Design the pivot on which a lifting bail swings 27.5° each way above a towed survey body. The fixed boss in the middle has a 25 mm bore and is 79 mm long. On each side of it stands a bail eye, 24 mm wide and centred 52 mm from mid-span, with a plastic bush of 25.15 mm bore; over the bushes' outer flanges, with play, the stack measures 133 mm. The crane's proof load is 39 kN, half on each eye. It lives in seawater and on deck, must come out with hand tools, and two are needed a year.

Each eye puts 19.5 kN on the pin, 12.5 mm outside the boss's end. That bends it by 244 N m, or 162 MPa on a 24.85 mm diameter. Annealed 316 yields at 205 MPa and suits seawater, so the bore's full size is needed and a thinner pin would soon yield: at 22 mm the stress is 233 MPa.

The pin is turned from bar, 0.15 mm under the boss's bore so that it slides in by hand. A 35 mm head, 5 mm thick, stops one end. At the other a 4 mm washer lies against the stack, and a 6.3 mm cross hole just behind it takes a split pin. The hole's centre is 140.15 mm from the head, and 9 mm of pin remains beyond it. The tip is chamfered to find the bores.

CAD program (FreeCAD, mm):

```python
"""Bail pin."""

import FreeCAD as App
import Part
from FreeCAD import Vector

BAIL_R = 52
BAIL_EYE_W = 24
BAIL_FLANGE = (42, 2)
PIN_D, ROLL_PIN_D, PIN_PLAY, PIN_HEAD, PIN_HEAD_T, PIN_END = 25, 35, 0.15, 5, 5, 9
PIN_WASHER = {PIN_D: (25, 44, 4), ROLL_PIN_D: (35, 52, 6)}  # ISO 7089 M24, DIN 1440
SPLIT_PIN = {PIN_D: (6.3, 5.8, 40), ROLL_PIN_D: (8, 7.5, 56)}  # ISO 1234: hole, wire, length
SHEAR_NECK_D = 15.1
SHEAR_NECK_W = 2
EYE_PLAY = 0.5
BAIL_GRIP = 2 * (BAIL_R + BAIL_FLANGE[1] + EYE_PLAY) + BAIL_EYE_W


def turned(*profile):
    """A solid about z from its (radius, z) profile."""
    points = [Vector(r, 0, z) for r, z in profile]
    face = Part.Face(Part.makePolygon(points + points[:1]))
    return face.revolve(Vector(0, 0, 0), Vector(0, 0, 1), 360)


def pin_hole_z(d, grip):
    """The split pin lies just behind the washer."""
    return grip + PIN_WASHER[d][2] + SPLIT_PIN[d][0] / 2


def pin_profile(d, grip, necks=()):
    """A headed pin; the head bears on z = 0."""
    r, head, end = (d - PIN_PLAY) / 2, d / 2 + PIN_HEAD, pin_hole_z(d, grip) + PIN_END
    grooves = [p for z in necks for p in ((r, z - SHEAR_NECK_W / 2), (SHEAR_NECK_D / 2, z - SHEAR_NECK_W / 2), (SHEAR_NECK_D / 2, z + SHEAR_NECK_W / 2), (r, z + SHEAR_NECK_W / 2))]
    return [(0, -PIN_HEAD_T), (head - 1, -PIN_HEAD_T), (head, 1 - PIN_HEAD_T), (head, 0), (r, 0), *grooves, (r, end - 2), (r - 1, end), (0, end)]


d = PIN_D
grip = BAIL_GRIP
necks = ()
bore = 0

pin = turned(*pin_profile(d, grip, necks))
pin = pin.cut(Part.makeCylinder(SPLIT_PIN[d][0] / 2, 2 * d, Vector(0, -d, pin_hole_z(d, grip)), Vector(0, 1, 0)))
if bore:
    pin = pin.cut(Part.makeCylinder(bore / 2, pin.BoundBox.ZLength + 2, Vector(0, 0, -PIN_HEAD_T - 1)))

result = pin
Part.show(result)
```
